- Holds five sliding pins on a prosthetic forearm. Each pin pulls one finger cord and is set by its own screw.
- Datum: middle of the block's floor at its rear end, X forward along the pull; mm.
- Pins: 4.6 square, 32 long, side by side at 6.4 pitch, axes 4.7 above the floor. Each needs 14 of travel.
- Screws: 2.2 × 25 from behind, heads 4.2 across, threading into the pins.
- Seat: a dovetail groove 37.7 wide at the floor for 1.2 of height, narrowing to 34.5 at 2.8. It is open behind. A shoulder on each side ends it 28 ahead of the datum, with 32 left open between them for the pins.
- A barb on the groove's floor, 3 wide and 0.7 high, lies in the way as the block slides in.
- Load: 80 N forward on any one pin.
- It lies under a sleeve, so it should be low.
- Quantity: 30 a year.

The cords pull the screws forward, the heads press on the block's rear wall, and the block presses on the two shoulders at the front of its groove. The body is therefore mainly in compression. That lets me print it in solid ABS standing on the rear wall, with the layers across the pull and the five square holes upright and free of support.

The holes are 5.1 mm square, 0.25 mm clear of the pins all round, which leaves 1.3 mm between them. The rear wall is 2.5 mm thick, with 2.5 mm screw holes. A head bears on about 9 mm² there, so 80 N gives 9 MPa.

With a pin let out fully, its rear end is 16.5 mm from the datum, and 11.5 mm of it still slides in the block. The height is 8.6 mm, 1.35 mm over the holes. A shallow channel 3.8 mm wide under the floor clears the barb, and the foot's front edge is chamfered to find the groove.

The model, in CadQuery:

```python
"""Tensioner block."""

import cadquery as cq

FINGERS = ("little", "ring", "middle", "index")
DIGITS = (*FINGERS, "thumb")
SIDE_PLAY = 0.4
LEAD_IN = 0.4
EDGE_R = 1.5
BLOCK_L = 28
BLOCK_W = 34
BLOCK_H = 8.6
BLOCK_WALL = 2.5
DOVETAIL_OUT, DOVETAIL_LAND, DOVETAIL_H, SLIDE_PLAY = 1.6, 1.2, 2.8, 0.25
PIN_W = 4.6
PIN_PITCH = 6.4
PIN_Z = 4.7
TENSION_HOLE_D = 2.5
BARB_W = 3
BARB_H = 0.7
PIN_Y = {name: (k - 2) * PIN_PITCH for k, name in enumerate(DIGITS)}


def block_section(play=0, height=BLOCK_H):
    """The tensioner block from behind, with its dovetail foot."""
    half = BLOCK_W / 2 + play
    side = [(half + DOVETAIL_OUT, 0), (half + DOVETAIL_OUT, DOVETAIL_LAND), (half, DOVETAIL_H), (half, height)]
    outline = [*side, *[(-y, z) for y, z in side[::-1]], side[0]]
    return cq.Sketch().polygon(outline).vertices(">Y").fillet(EDGE_R).reset()


section = block_section()
pins = [(y, PIN_Z) for y in PIN_Y.values()]

block = cq.Workplane("YZ").placeSketch(section).extrude(BLOCK_L)
block = block.faces(">X").edges("<Z").chamfer(LEAD_IN)

pockets = (
    cq.Workplane("YZ")
    .workplane(offset=BLOCK_WALL)
    .pushPoints(pins)
    .rect(PIN_W + 2 * SLIDE_PLAY, PIN_W + 2 * SLIDE_PLAY)
    .extrude(BLOCK_L)
)
holes = cq.Workplane("YZ").pushPoints(pins).circle(TENSION_HOLE_D / 2).extrude(BLOCK_L)
groove = cq.Workplane("XY").box(3 * BLOCK_L, BARB_W + 2 * SIDE_PLAY, 2 * (BARB_H + SLIDE_PLAY))  # passes over the barb on the groove's floor

result = block.cut(pockets).cut(holes).cut(groove)
```
